At one end of a floor robot's sweeping roller, this housing holds the drive together. Datum: roller axis, x forward, y up, sizes in mm.

- The roller turns in a ball bearing, 16 outside and 5 wide, centred on the datum.
- The motor's shaft is at (21, 36). Its face has a boss 10 across and two M2.5 holes 16 apart.
- A 3 wide toothed belt joins a 10-tooth and a 50-tooth pulley of 1.5 pitch. It has no tensioner.
- Housing, pulleys and a cover share a gap 12.5 wide beside the roller's trough. Two 2.2 screws hold the cover, at (25.8, 44.2) and (−11, 14).
- The trough, radius 22.5, has a notch 13 long above the bearing, open to the top, with sides that each lean out 3.5°. It must be closed against air leaks.
- A 2.6 screw comes up from the floor at (31.6, −5.5), 2.7 out from the trough's end wall.
- Belt pull reaches 9 N.

What matters is that one piece holds both shafts, so the belt's centre distance of 41.7 mm does not depend on the chassis. I mould it in ABS as a shallow tray, 8.4 mm deep with a 1.6 mm floor and walls of about 1.5 mm, and leave the remaining width for the cover.

The bearing presses into a boss 19.6 mm across that stands out toward the roller. The motor's screw holes are 3.1 mm for 2.5 mm screws, so the motor shifts 0.3 mm either way to set the belt, and no tensioner is needed.

A block behind the tray fills the trough's notch and carries on its round roof. Its sides lean like the notch, so the housing drops in from above. By itself the block does not close the notch against air: the foot lands first, and slits of 0.3 to 0.4 mm stay open along each side of the block and 0.2 mm at its end and round the boss below. So once the housing is screwed down, and before the roller goes in, silicone sealant is pressed into the slits from inside the trough, all round the notch, and wiped flush; a bead laid beforehand would be scraped off as the housing drops. I choose a neutral-curing silicone, since the acid that the common kind gives off can rust the bearing. To change the belt, one cuts the seal, lifts the housing out and seals it afresh. A foot at the front takes the screw from below; a mould slide cores its hole.

CAD program (CadQuery, mm):

```python
"""Belt case."""

from math import acos, atan2, cos, degrees, hypot, pi, radians, sin
import cadquery as cq

SIDES = (-1, 1)  # L, R
DRAFT, SHUT_OFF = 0.6, 3.5  # of a wall, and of an edge along which the mould's halves shut on each other
THIN_COVE = 0.8
THIN = 1.6
SEAT_GRIP = 0.03
MEDIUM = (2.6, 2.05, 2.9)
SMALL = (2.2, 1.75, 2.5)
ROLLER_Y = 27
ROLLER_Z = 21
ROLLER_BEARING = (8, 16, 5)  # 688
ROLLER_BOSS_R = ROLLER_BEARING[1] / 2 + 1.8
TROUGH_R = 22.5
BELT_X = -79
BELT_MOTOR = (21, 36)
BELT_CASE_W = 8.4
BELT_REACH, BELT_CASE_R, BELT_SCREWS, BELT_FOOT, BELT_FOOT_Z = 12.8, 14.3, [(25.8, 44.2), (-11, 14)], (-81.7, -4.6), 15.5


def at_z(z):
    return cq.Workplane("XY", origin=(0, 0, z))


def hull(a, b, z=0):
    """The taut outline round two (x, y, r) circles, on a workplane at z."""
    along = atan2(b[1] - a[1], b[0] - a[0])
    spread = acos((a[2] - b[2]) / hypot(b[0] - a[0], b[1] - a[1]))
    on = lambda c, t: (c[0] + c[2] * cos(t), c[1] + c[2] * sin(t))
    return (
        at_z(z)
        .moveTo(*on(a, along + spread))
        .threePointArc(on(a, along + pi), on(a, along - spread))
        .lineTo(*on(b, along - spread))
        .threePointArc(on(b, along), on(b, along + spread))
        .close()
    )


def slot(a, b, w, z=0):
    return hull((*a, w / 2), (*b, w / 2), z)


def polar(r, angle):
    return r * cos(radians(angle)), r * sin(radians(angle))


def belt_plan(z=0, inset=0):
    return hull((0, 0, BELT_CASE_R - inset), (*BELT_MOTOR, 13.6 - inset), z)


def belt_notch(y0, z=0, inset=0):
    """The belt case's bearing boss drops into it, between sides that lean apart."""
    r, lean = ROLLER_BOSS_R + 0.2 - 0.25 - inset, radians(SHUT_OFF)
    x0, x1 = ((r + y * sin(lean)) / cos(lean) for y in (y0, 30))
    return at_z(z).polyline([(-x0, y0), (x0, y0), (x1, 30), (-x1, 30)]).close()


ROLLER_MOTOR = (27.7, 38, 10, 16, 2.3, 2.5)
BELT_ANGLE = degrees(atan2(BELT_MOTOR[1], BELT_MOTOR[0]))
MOTOR_SCREWS = [(BELT_MOTOR[0] + x, BELT_MOTOR[1] + y) for x, y in (polar(ROLLER_MOTOR[3] / 2, BELT_ANGLE + s * 90) for s in SIDES)]
FOOT = (ROLLER_Y - BELT_FOOT[1], BELT_FOOT_Z - ROLLER_Z)
FOOT_PLANE = cq.Plane(origin=(FOOT[0], FOOT[1], BELT_X - BELT_FOOT[0]), xDir=(1, 0, 0), normal=(0, 1, 0))
NOTCH_R = TROUGH_R + 2.1

case = belt_plan().extrude(BELT_CASE_W, taper=DRAFT)
case = case.union(slot(BELT_SCREWS[1], (-6, 9), 5.6).extrude(BELT_CASE_W, taper=DRAFT))

case = case.union(
    cq.Workplane("XY")
    .polyline([(8, 4), (FOOT[0] - 3, FOOT[1]), (FOOT[0] + 3, FOOT[1]), (FOOT[0] + 2, 36)])
    .close()
    .extrude(THIN)
)
case = case.union(
    belt_notch(0.3, inset=0.3).extrude(THIN).intersect(cq.Workplane("XY").circle(NOTCH_R - 0.3).extrude(THIN))
)
case = case.union(at_z(1).center(FOOT[0], FOOT[1] + 4.5).rect(5.6, 9).extrude(4.4, taper=0.8))

room = belt_plan(BELT_CASE_W, 1.45).extrude(THIN - BELT_CASE_W, taper=DRAFT).faces("<Z").edges().fillet(THIN_COVE)
case = case.cut(room)

case = case.union(
    slot(BELT_SCREWS[0], (BELT_SCREWS[0][0] + 1, BELT_SCREWS[0][1] + 1.7), 4.9, 1).extrude(BELT_CASE_W - 1, taper=0.8)
)
case = case.union(cq.Workplane("XY").circle(ROLLER_BOSS_R).extrude(-4.4, taper=DRAFT))

for k in (-1, 0, 1):
    length = TROUGH_R + 1 - 1.5 * abs(k)
    rib = at_z(THIN).center(k * (ROLLER_BOSS_R - 0.9), length / 2).rect(1.6, length).extrude(-2.2 - THIN, taper=DRAFT)
    case = case.union(rib.rotate((0, 0, 0), (0, 0, 1), -k * SHUT_OFF))

# fills the notch in the trough's roof; silicone seals the slits round it
drop = -BELT_REACH - THIN
filler = (
    belt_notch(10, THIN)
    .extrude(drop, taper=DRAFT)
    .intersect(at_z(THIN).circle(NOTCH_R).extrude(drop, taper=DRAFT))
    .cut(at_z(THIN).circle(TROUGH_R).extrude(drop, taper=-DRAFT))
)
case = case.union(filler)

# the bearing's press seat: a straight land on its shoulder, and a tapered lead-in
floor = THIN - ROLLER_BEARING[2]
land = floor + 2.4
bore_r = (ROLLER_BEARING[1] - SEAT_GRIP) / 2
case = case.cut(at_z(floor).circle(bore_r).extrude(land - floor))
case = case.cut(at_z(land).circle(bore_r).extrude(THIN - land, taper=-8))

case = case.cut(at_z(-5).circle((ROLLER_BEARING[1] - 2.4) / 2).extrude(7))
case = case.cut(at_z(-5).center(*BELT_MOTOR).circle((ROLLER_MOTOR[2] + 0.6) / 2).extrude(7))  # the motor shifts 0.3 either way to set the belt
case = case.cut(at_z(-5).pushPoints(MOTOR_SCREWS).circle(3.1 / 2).extrude(7))

for screw in BELT_SCREWS:
    case = case.cut(at_z(BELT_CASE_W).center(*screw).circle(SMALL[1] / 2).extrude(1.2 - BELT_CASE_W, taper=DRAFT))
case = case.cut(cq.Workplane(FOOT_PLANE).workplane(offset=-0.2).circle(MEDIUM[1] / 2).extrude(7.8, taper=DRAFT))

result = case
```
